The landing skids of a 25 kg spraying drone are each made of three tubes in line, and this part joins two of them end to end. Both tubes are 20 mm outside and 18 mm inside; measured from the middle of the joint along their axis, they end at −7 and +7 and have 4.2 mm holes in their upper side at −16 and +16. A hard landing puts 190 N upward on one tube 75 mm from the joint, the skids stand in wet soil and chemicals, a workshop must be able to change a bent tube, and 2,000 joiners are needed a year.

A changeable tube rules out welding or gluing, so the joiner plugs into both tubes and takes an M4 screw for each. It is a round part and is turned from 6061-T6 bar, cross-drilled, tapped and anodised.

In the middle a 24 mm collar, 14 mm long, fills the gap and gives each tube a shoulder 2 mm proud of its outside to butt on. The spigots are 17.7 mm across and 18 mm long, an easy fit in the 18 mm bores.

The landing bends the joint with 190 N × 75 mm = 14 N m. On the bored spigot, with the screw hole taken off, that is about 35 MPa, so strength isn't what limits it.

A 9.5 mm bore runs right through and saves about 10 g. It leaves a wall of 4.1 mm, just over one screw diameter of thread, so it can't usefully be larger.

CAD program (CadQuery, mm):

```python
"""Skid joiner. z runs along the tubes from the middle of the joint; y points up."""

import cadquery as cq

PLUG_D = 17.7
JOINER_D = 24
JOINER_L = 14
JOINER_SPIGOT = 18
JOINER_BORE = 9.5
JOINER_SCREW = 16
JOINER_TAP = 4
JOINER_OUTSIDE = [
    (PLUG_D / 2 - 0.5, JOINER_L / 2 + JOINER_SPIGOT),
    (PLUG_D / 2, JOINER_L / 2 + JOINER_SPIGOT - 0.5),
    (PLUG_D / 2, JOINER_L / 2),
    (JOINER_D / 2 - 0.5, JOINER_L / 2),
    (JOINER_D / 2, JOINER_L / 2 - 0.5),
]

end = JOINER_OUTSIDE[0][1]
half_section = [
    (JOINER_BORE / 2, end),
    *JOINER_OUTSIDE,
    *[(r, -z) for r, z in JOINER_OUTSIDE[::-1]],
    (JOINER_BORE / 2, -end),
]

joiner = cq.Workplane("XZ").polyline(half_section).close().revolve(360, (0, 0, 0), (0, 1, 0))

# tapped holes through the upper wall, from the bore out
screws = (
    cq.Workplane("XZ")
    .pushPoints([(0, -JOINER_SCREW), (0, JOINER_SCREW)])
    .circle(JOINER_TAP / 2)
    .extrude(-JOINER_D / 2)
)

result = joiner.cut(screws)
```
